Behind the left wall of a steriliser sit its relay, power supply and contactor. They need cooling by room air, without a fan, and a cover that a technician can take off.

Take the centre of the wall's opening as datum. The opening is 460 mm wide and 520 high, in 1.2 mm sheet. The cover lies on the outside of the wall, which has pilot holes for six 4.2 mm tapping screws: 240 mm to either side, at heights −230, 0 and 230.

Mains parts begin 21 mm behind the wall's outer face, so no finger may get through. Water that runs down the cabinet must stay out. An earth tab is spot-welded to the cover's inner face, 40 mm toward the front and 210 mm below the datum, and needs flat metal there.

Yearly need: 600.

The panel has to pass air but neither fingers nor running water, so I use louvres instead of plain slots. It is 1.2 mm DC01, laser-cut, with the louvres pressed out one by one with a small tool, then powder-coated.

At 500 × 560 mm it laps the opening by 20 mm all round. The six screw holes are 4.8 mm, which gives the 4.2 mm screws some play.

Metal on metal, the joint with the wall isn't tight. The cover's top edge stands 50 mm above the nearest screws, so without a seal, water running down the wall can creep behind it and over the opening's edge, 20 mm lower. Once the cover is screwed on, I therefore close the joint with a 3 mm bead of neutral-cure silicone along the top and down both sides, with the bottom left open to drain. The technician cuts the bead to take the cover off, and lays a new one afterwards.

There are 24 louvres, 80 mm long, in two columns of twelve. Each hood stands 5 mm out and opens downward, so water runs over it. The slot under a hood is 3.8 mm high, too narrow for a finger. At a mean width of 74 mm, that gives 24 × 3.8 × 74 = 6,700 mm² for air. The rows spread over 386 mm of height, so cool air enters low and warm air leaves high.

Between the columns a band 160 mm wide stays flat. The earth tab goes there, welded on before the coating and then masked, since powder would insulate it.

The model, in FreeCAD:

```python
"""Service panel, drawn lying flat: X points to the cabinet's front, Y up the wall and Z out of it.

The origin is the centre of the wall's opening, on the wall's outer face.
"""

import FreeCAD as App
import Part
from FreeCAD import Vector

SKIN = 1.2
CLEAR = 4.8
HATCH_PANEL = (500, 560)  # sealed to the wall with silicone along the top and both sides
HATCH_HOLES = [(y, z) for y in (-240, 240) for z in (-230, 0, 230)]
LOUVRE, LOUVRE_PITCH, LOUVRE_GRID = (80, 12, 5), (240, 34), (2, 12)


def prism(points, way):
    """A closed outline through the points, extruded along the way."""
    return Part.Face(Part.makePolygon(points + points[:1])).extrude(way)


def drill(d, depth, places):
    """Holes straight down from each place."""
    return [Part.makeCylinder(d / 2, depth, Vector(*at), Vector(0, 0, -1)) for at in places]


LOUVRES = [
    ((i - (LOUVRE_GRID[0] - 1) / 2) * LOUVRE_PITCH[0], (j - (LOUVRE_GRID[1] - 1) / 2) * LOUVRE_PITCH[1])
    for i in range(LOUVRE_GRID[0])
    for j in range(LOUVRE_GRID[1])
]
HATCH_OPENINGS = {CLEAR: HATCH_HOLES}

# The hood is upright at its open front and slopes down to the back and both ends
l, w, h = LOUVRE
side = prism([Vector(-l / 2, -w / 2, 0), Vector(-l / 2, w / 2, 0), Vector(-l / 2, -w / 2, h)], Vector(l, 0, 0))
front = prism(
    [Vector(-l / 2, -w / 2, 0), Vector(l / 2, -w / 2, 0), Vector(l / 2 - h, -w / 2, h), Vector(-l / 2 + h, -w / 2, h)],
    Vector(0, w, 0),
)
hood = side.common(front)

length, width = HATCH_PANEL
panel = Part.makeBox(length, width, SKIN, Vector(-length / 2, -width / 2, 0))
panel = panel.multiFuse([hood.translated(Vector(x, y, SKIN)) for x, y in LOUVRES]).removeSplitter()
panel = panel.cut([hood.translated(Vector(x, y, 0)) for x, y in LOUVRES])
for d, places in HATCH_OPENINGS.items():
    panel = panel.cut(drill(d, SKIN, [(*p, SKIN) for p in places]))

result = panel.removeSplitter()
Part.show(result)
```
